An exoskeleton's ankle needs a hard stop that we can move to suit each patient. In the output plate runs a groove, 6 mm wide and 4.5 deep, on a 40 mm radius about the ankle's axis. A lug travels in it: 5.2 mm wide, round at both ends, with 8° between the centres of those ends, reaching 4 mm deep.

Countersunk holes for M3 screws come through the 3.5 mm of plate under the groove, every 15° on the same radius. At each setting the lug's middle must stop 13° before the first hole used. At the widest setting the groove keeps its full width for 5° behind the second hole, then ends round.

Both directions of travel need a stop. The drive can push with 113 N m. Expect sweat and cleaning. Eight pieces a year.

113 N m on a 40 mm radius is 2.8 kN. Two M3 screws share it at about 280 MPa of shear, which 10.9 screws bear, so the block spans two holes, 15° apart, and has a thread at each.

It is a piece of the groove's own arc, 5.8 wide and 4.4 high, so it drops in with 0.2 of play and stays below the plate's face. It ends 5° behind the second screw, where the groove's round end begins.

The end that meets the lug is hollowed to R3, so the lug's round end, R2.6, beds into it closely. If the two rounds shared a centre at 13°, the lug would run on 0.4 mm, or 0.6°, before it touched, and its middle would stop only 12.4° before the first hole. So the hollow's centre lies 0.4 mm farther along the groove, away from the threads, and the lug touches at 13°. About 2.2 mm of metal remain between that hollow and the first thread. Both faces are alike and the threads go through: turned over, the same block stops the other direction. 303 stainless mills well and needs no coating.

The model, in FreeCAD:

```python
"""Stop block. A stretch of the ankle's groove, with its middle on +x. Its end toward -y is hollow, to take the lug's round end; turned over, it serves the other side."""

import math
import FreeCAD as App
import Part
from FreeCAD import Vector

GEAR_OD = 90     # hat-type strain wave unit, size 20
LUG_H = 4.5
LUG_W = 5.2
GROOVE_W = 6
LUG_IN = 5
LUG_ARC = 8
BLOCK_PITCH = 15
BLOCK_HOLE, BLOCK_HORN, BLOCK_TAIL = 13, 7, 5         # degrees from a setting to the block's first screw and to its tips, and behind its second screw
BLOCK_W, BLOCK_H = GROOVE_W - 0.2, LUG_H - 0.1


def polar(r, angle, z=0):
    return Vector(r * math.cos(math.radians(angle)), r * math.sin(math.radians(angle)), z)


BLOCK_R = GEAR_OD / 2 - LUG_IN
BLOCK_SCREWS = [polar(BLOCK_R, way * BLOCK_PITCH / 2, -BLOCK_H / 2) for way in (-1, 1)]

setting = -BLOCK_PITCH / 2 - BLOCK_HOLE
hollow = setting + LUG_ARC / 2 - math.degrees((GROOVE_W - LUG_W) / 2 / BLOCK_R)   # set back by what the lug's end is smaller, so that it touches at the setting

start = setting + BLOCK_HORN
end = BLOCK_PITCH / 2 + BLOCK_TAIL
base = Vector(0, 0, -BLOCK_H / 2)
up = Vector(0, 0, 1)

block = Part.makeCylinder(BLOCK_R + BLOCK_W / 2, BLOCK_H, base, up, end - start)
block.rotate(Vector(0, 0, 0), up, start)
block = block.cut(Part.makeCylinder(BLOCK_R - BLOCK_W / 2, BLOCK_H, base))
block = block.cut(Part.makeCylinder(GROOVE_W / 2, BLOCK_H, polar(BLOCK_R, hollow, -BLOCK_H / 2)))
for point in BLOCK_SCREWS:
    block = block.cut(Part.makeCylinder(3 / 2, BLOCK_H, point))

result = block.removeSplitter()
Part.show(result)
```
